- Job: drives the output gear of a steering servo, and carries the wheel that turns it.
- Datum: its lower thrust face, z = 0, which runs on another steel gear.
- Output gear: 42 teeth, module 0.4, 20 degrees, no shift, 11.4 mm away, from z 0.3 to 5.1. Ratio 2.8 : 1.
- Wheel: underside at z 5.6, web 1.6 mm thick. Its hole can be broached to any tooth form up to 6 mm across, and ends in a recess 6.5 mm across and 0.3 deep. Nothing may stand above the web.
- Fixed pin: hardened, 1.99 mm, entering from below. A bush faces the gear at z 7.4; 0.2 mm of float is wanted.
- Load at stall: 1.3 N m from the wheel, 408 N at the output mesh, both directions; 215 rpm.
- Greased; free play must stay small.
- 10,000 pieces a year.

Centres and ratio give 15 teeth of module 0.4: (15 + 42) x 0.2 = 11.4 mm. At stall their roots see about 408 / (4.8 x 0.4 x 0.29) = 730 MPa, so the teeth are hobbed in 16MnCr5 and case-hardened.

The full teeth are 5.6 mm long and cover the output gear throughout the float. Above them the same teeth run on, cropped to 6 mm, as a stub that keys into the wheel. One hobbing pass cuts both.

A press fit alone might creep under a load that reverses, so the stub is left soft and staked over. The crown is 6.3 mm across and 0.3 mm thick, with fifteen notches. It lies flush in the wheel's recess, at z 7.2, which leaves the 0.2 mm of float.

The bore is 2 mm, reamed and then lapped, for 0.01 mm of play on the pin. That leaves 1.5 mm of wall under the roots. It is countersunk only below, where the pin enters.

The part in build123d (millimetres):

```python
"""Third pinion. Its stub is staked over into a notched crown, flush with the wheel's dish."""

import math
from typing import NamedTuple
from build123d import *

class Gear(NamedTuple):
    module: float
    teeth: int
    shift: float
    backlash: float  # this gear's share
    topping: float = 0  # turned off the tip diameter

    @property
    def tip_d(self):
        return self.module * (self.teeth + 2 + 2 * self.shift) - self.topping

    @property
    def root_d(self):
        return self.module * (self.teeth - 2.5 + 2 * self.shift)


BREAK = 0.1
THIRD_PINION = Gear(0.4, 15, 0, 0.008)
PRESSURE_ANGLE = 20
LONG_SINK_D = 2.25
THIRD_BORE_D = 2
THIRD_TEETH_L, THIRD_WHEEL_T = 5.6, 2.3
DISH_H = 0.7
THIRD_WEB = THIRD_WHEEL_T - DISH_H
CROWN_D = 6.3
CROWN_H = 0.3
CROWN_NOTCH_W = 0.35
CROWN_NOTCH_L = 0.45
THIRD_STUB_D = 6
ON_FLOOR = (Align.CENTER, Align.CENTER, Align.MIN)
FROM_BELOW = Location((0, 0, 0), (180, 0, 0))


def polar(radius, angle):
    return radius * math.cos(math.radians(angle)), radius * math.sin(math.radians(angle))


def tooth_spaces(gear):
    """The involute spaces of a gear whose first tooth lies on +x."""
    pressure = math.radians(PRESSURE_ANGLE)
    pitch_r = gear.module * gear.teeth / 2
    base_r, root_r, top_r = pitch_r * math.cos(pressure), gear.root_d / 2, gear.tip_d / 2 + 0.02
    width = gear.module * (math.pi / 2 - 2 * gear.shift * math.tan(pressure)) + gear.backlash

    def flank(radius, side):
        roll = math.acos(min(base_r / radius, 1))
        angle = width / (2 * pitch_r) + math.tan(roll) - roll - math.tan(pressure) + pressure
        return polar(radius, side * math.degrees(angle))

    start_r = max(base_r, root_r)
    with BuildSketch() as space:
        with BuildLine():
            for side in (-1, 1):
                ThreePointArc(*(flank(r, side) for r in (start_r, 0.6 * start_r + 0.4 * top_r, top_r)))
                if base_r > root_r:
                    Line(flank(root_r, side), flank(base_r, side))
            ThreePointArc(flank(root_r, -1), (root_r, 0), flank(root_r, 1))
            Polyline(flank(top_r, -1), (top_r + gear.module, 0), flank(top_r, 1))
        make_face()
    with BuildSketch() as spaces:
        with PolarLocations(0, gear.teeth, start_angle=180 / gear.teeth):
            add(space.sketch)
    return spaces.sketch


def third_pinion_body(stub_l):
    with BuildPart() as pinion:
        Cylinder(THIRD_PINION.tip_d / 2, THIRD_TEETH_L, align=ON_FLOOR)
        chamfer(pinion.faces().sort_by(Axis.Z)[0].edges(), BREAK)
        Cylinder(THIRD_STUB_D / 2, THIRD_TEETH_L + stub_l, align=ON_FLOOR)
        extrude(tooth_spaces(THIRD_PINION), THIRD_TEETH_L + stub_l, mode=Mode.SUBTRACT)
    return pinion.part


with BuildPart() as pinion:
    add(third_pinion_body(THIRD_WEB - CROWN_H))
    with BuildSketch(Plane.XY.offset(THIRD_TEETH_L + THIRD_WEB - CROWN_H)):
        Circle(CROWN_D / 2)
        with PolarLocations(CROWN_D / 2, THIRD_PINION.teeth, start_angle=180 / THIRD_PINION.teeth):
            SlotOverall(2 * CROWN_NOTCH_L, CROWN_NOTCH_W, mode=Mode.SUBTRACT)
    extrude(amount=CROWN_H)
    with Locations(FROM_BELOW):
        CounterSinkHole(THIRD_BORE_D / 2, LONG_SINK_D / 2, counter_sink_angle=90)

result = pinion.part
```
